- One of twelve coils of a three-phase, ten-pole servo motor; four in series make a phase.
- Duty: 4.77 N m at no more than 9.5 A, 14.3 N m at no more than 28 A. At 5000 rpm the voltage between lines must stay below 200 V. Flux is about 0.55 mWb a pole, winding factor 0.933.
- It is wound on an insulated tooth 8 mm wide and 61 long, with end saddles 3.75 above a 56 mm core. The saddles' edges are rounded by 1.25.
- Room, measured from the motor's axis: 27.4 to 38.75 mm along the tooth. The slot's middle lines run at 15° on either side, and heads may stand 9 mm past the core. A separator 0.5 mm thick lies along each middle line: it takes 0.42 mm of the room on the coil's straight side and 0.08 mm on the side where the wire steps.
- Both ends leave at the back, parallel to the axis, and pass through a board whose far face is 10.6 behind the core.
- 240,000 a year.

The drive's current and voltage bracket the turns. With 27 turns a coil, 108 a phase, torque is 1.5 × 5 × 108 × 0.933 × 0.55 mWb × √2 = 0.59 N m/A. That needs 8.1 A at rated torque and 24 A at peak, and the voltage at 5000 rpm is about 178 V.

The wire is enamelled copper of 1.2 mm: 8.1 A / 1.13 mm² = 7.2 A/mm². It lies at a pitch of 1.25 mm in layers of 9, 8, 7 and 3 turns. The slot narrows toward the bore, so each layer starts further out than the one below it.

The wire steps to its next place on one long side only, which keeps the other side and both heads straight. The outermost head stands 8.7 mm past the core. Start and finish lie on opposite sides of the tooth and run 11.7 mm past the core, 1.1 mm beyond the board, for soldering.

CAD program (build123d, mm):

```python
"""Coil."""

import math
from build123d import *

STACK = 56
TOOTH_W = 7.5
LINER_T = 0.25
LINER_OVER = 2.5
SADDLE_HIGH = 3.75
WIRE_D = 1.2
WIRE_PITCH = 1.25
WIRE_START = 28.1
WIRE_TAIL = 11.7
WINDING = [range(0, 9), range(8, 0, -1), range(2, 9), range(8, 5, -1)]  # places along the tooth, layer by layer: 27 turns


def round_corners(corners, radii):
    """For each inner corner of a line in space: where its bend begins, its middle, and where it ends."""
    bends = []
    for before, at, after, radius in zip(corners, corners[1:], corners[2:], radii):
        into, out = (at - before).normalized(), (after - at).normalized()
        half = math.radians(into.get_angle(out)) / 2
        reach = radius * math.tan(half)
        bends.append((at - into * reach, at + (out - into).normalized() * radius * (1 / math.cos(half) - 1), at + out * reach))
    return bends


def coil_corners():
    """The wire's way round the tooth, as corners and their bend radii; z = 0 is the middle of the core.
    Both ends leave at the back. The wire steps to its next place on one long side, the outer layers first."""
    places = [(WIRE_START + WIRE_PITCH * k, layer) for layer, row in enumerate(WINDING) for k in row]
    side = lambda layer: TOOTH_W / 2 + LINER_T + WIRE_PITCH * (layer + 0.5)
    bend = lambda layer: SADDLE_HIGH - LINER_OVER + WIRE_PITCH * (layer + 0.5)
    end = lambda layer: STACK / 2 + LINER_OVER + bend(layer)
    stage = STACK / (2 * len(WINDING) - 1)
    places.append((places[-1][0] - WIRE_PITCH, places[-1][1]))
    corners, radii = [(places[0][0], -side(0), -STACK / 2 - WIRE_TAIL)], []
    for (x, layer), (next_x, next_layer) in zip(places, places[1:]):
        step = -STACK / 2 + stage * (layer + next_layer + 0.5)
        moves = [next_x] if next_x == x or next_layer == layer else [x, next_x]  # it climbs before it steps over a neighbour
        corners += [(x, -side(layer), end(layer)), (x, side(layer), end(layer))]
        for k, to in enumerate(moves):
            corners += [(*corners[-1][:2], step - k * stage + 3.5), (to, side(next_layer), step - k * stage - 3.5)]
        corners += [(next_x, side(next_layer), -end(next_layer)), (next_x, -side(next_layer), -end(next_layer))]
        radii += [bend(layer), bend(layer), *[4, 4] * len(moves), bend(next_layer), bend(next_layer)]
    corners[-2:] = [(*corners[-2][:2], -STACK / 2 - WIRE_TAIL)]
    return [Vector(c) for c in corners], radii[:-2]


corners, radii = coil_corners()
with BuildPart() as coil:
    with BuildLine() as way:
        at = corners[0]
        for start, middle, end in round_corners(corners, radii):
            Line(at, start)
            ThreePointArc(start, middle, end)
            at = end
        Line(at, corners[-1])
    with BuildSketch(Plane(corners[0])):
        Circle(WIRE_D / 2)
    sweep(path=way.wire())

result = coil.part
```
